This part carries torque out of a small truck's differential to a swinging drive shaft. Distances are from the differential's middle, along its axis.

- It carries up to 1.8 N m, in both directions, and in some places turns at up to about 8,500 rpm.
- Inside, a side gear with a 5.1 mm bore and a 1.6 mm wide slot turns it, through a 1.5 x 8 mm dowel centred at 6.2 mm.
- It runs in a 5.2 mm bore with an O-ring; that hub ends at 14.5 mm.
- The drive shaft is 3.6 mm thick and ends in a 6 mm ball with a 2.5 x 10 mm cross pin. The ball's centre rests at 23.5 mm, or at 22.5 mm in some places.
- From 23.5 mm the ball moves 1.4 mm inward and 0.2 mm outward, while the shaft tilts up to 20 degrees.
- Grit and water reach the outer end.
- 30,000 a year.

A slotted cup lets the shaft tilt and slide at once, without a separate sliding joint. The cup is 10 mm across with a 6.2 mm bore, and its 2.6 mm slot takes the pin. The floor is at 18 mm, which leaves the ball 2.5 mm to move inward. The mouth is at 26 mm, so the pin stays inside the slot.

At full tilt the 3.6 mm shaft would touch a straight bore at the mouth. A 0.8 mm chamfer gives it room.

The 5 mm shank has a 1.6 mm cross hole for the dowel. At 1.8 N m the dowel is sheared by 1.8 / 0.005 = 360 N on 1.77 mm², or 204 MPa, which a hardened pin bears. The cup's shoulder starts at 14.7 mm and clears the hub by 0.2 mm.

The part is turned from alloy steel, slotted, cross-drilled and then hardened, because the pin rubs in the slot.

The model, in CadQuery:

```python
"""Outdrive."""

import cadquery as cq

DIFF_END = 14.5
DIFF_PIN = 6.2
SHANK_D = 5
CUP_D = 10
CUP_BORE = 6.2
CUP_SLOT = 2.6
CUP_BALL = 23.5
DIFF_PIN_HOLE = 1.6


def cup(centre, lip, room):
    """The inside of a drive cup, from its mouth down; the ball lies lip deep, and can plunge by room."""
    r, mouth, floor = CUP_BORE / 2, centre + lip, centre - 3 - room
    return [(r + 0.8, mouth), (r, mouth - 0.8), (r, floor)]


def cup_slot(profile):
    mouth, floor = profile[0][1], profile[2][1]
    return (
        cq.Workplane("XY", origin=(0, 0, floor))
        .box(12, CUP_SLOT, mouth - floor, centered=(True, True, False))
    )


OUTDRIVE_CUP = cup(CUP_BALL, 2.5, 2.5)
OUTDRIVE = [(0, 3.9), (2.2, 3.9), (SHANK_D / 2, 4.2), (SHANK_D / 2, DIFF_END + 0.2), (CUP_D / 2, DIFF_END + 0.2), (CUP_D / 2, OUTDRIVE_CUP[0][1]),
            *OUTDRIVE_CUP, (0, OUTDRIVE_CUP[2][1])]

pin_hole = (
    cq.Workplane("YZ", origin=(0, 0, DIFF_PIN))
    .circle(DIFF_PIN_HOLE / 2)
    .extrude(3, both=True)
)

result = (
    cq.Workplane("XZ")
    .polyline(OUTDRIVE)
    .close()
    .revolve(360, (0, 0, 0), (0, 1, 0))
    .cut(cup_slot(OUTDRIVE_CUP))
    .cut(pin_hole)
)
```
